Job: the rearmost solid board of a workbench top, beside a sunken tool well. 1,500 a year.

Measure from its left end and from the working face. The board fills a strip 87 mm wide between two end caps 1,200 apart. The caps are 55 thick and 92 high and can be grooved to suit. The right one is bolted up hard against the board ends.

The next board is glued to its front edge and has 10 mm holes, 26 deep, at 85, 438, 791 and 1,144, 30 below the face. A 9 mm plywood panel laps 28 under the rear edge. It has slots for 4 mm screws, 14 in from that edge, at 60, 330, 600, 870 and 1,140.

Supports stand at 87.5 and 787.5, and their height can follow your thickness. Someone may kneel on the board: 1,500 N, out to 995. Humidity changes with the seasons, and the board must be free to move in width.

Kneeling beyond the right support is the worst case: 1,500 N × 207.5 mm = 311 Nm. A beech board 87 × 60 mm sees 6 MPa from that, even if it gets no help from its neighbour. Beech also stands up to tools.

Each end has a tongue 15 thick and 15 long, 19 below the face. It lies dry in the cap's groove, so the cap keeps the board level while the board swells in width. The shoulders above and below the tongue take the pressure of the bolted cap.

Four 10 mm dowel holes in the front edge keep the boards level while the glue sets. Five 2.8 mm pilots underneath take the panel's screws, and the panel's slots let the board slide over it. The top edge along the well is rounded 3 mm, because hands and tools pass over it. The board is planed, then routed and bored.

CAD program (CadQuery, mm):

```python
"""Rear board."""

import cadquery as cq

EDGE_R = 3
BOARD_W, SLAB_L = 87, 1200
SLAB_T = 60
TONGUE_T = 15
TONGUE_L = 15
TONGUE_DROP = 19
WELL_LAP = 28
WELL_SCREW_YS = range(60, SLAB_L, 270)
DOWEL_D = 10
DOWEL_L = 50
SEAM_YS = range(85, SLAB_L, 353)  # dowels that keep the boards level while they are glued


def slab_board():
    slab = (
        cq.Workplane("XY", origin=(0, 0, -SLAB_T))
        .box(BOARD_W, SLAB_L, SLAB_T, centered=False)
        .edges("<X and >Z")
        .fillet(EDGE_R)
    )
    tongue = cq.Workplane("XY", origin=(0, -TONGUE_L, -TONGUE_DROP - TONGUE_T)).box(
        BOARD_W, SLAB_L + 2 * TONGUE_L, TONGUE_T, centered=False
    )
    return slab.union(tongue)


dowel_holes = (
    cq.Workplane("YZ", origin=(BOARD_W, 0, 0))
    .pushPoints([(y, -SLAB_T / 2) for y in SEAM_YS])
    .circle(DOWEL_D / 2)
    .extrude(-(DOWEL_L / 2 + 1))
)

screw_holes = (
    cq.Workplane("XY", origin=(0, 0, -SLAB_T))
    .pushPoints([(WELL_LAP / 2, y) for y in WELL_SCREW_YS])
    .circle(2.8 / 2)
    .extrude(23)
)

board = slab_board().cut(dowel_holes).cut(screw_holes)

result = board
```
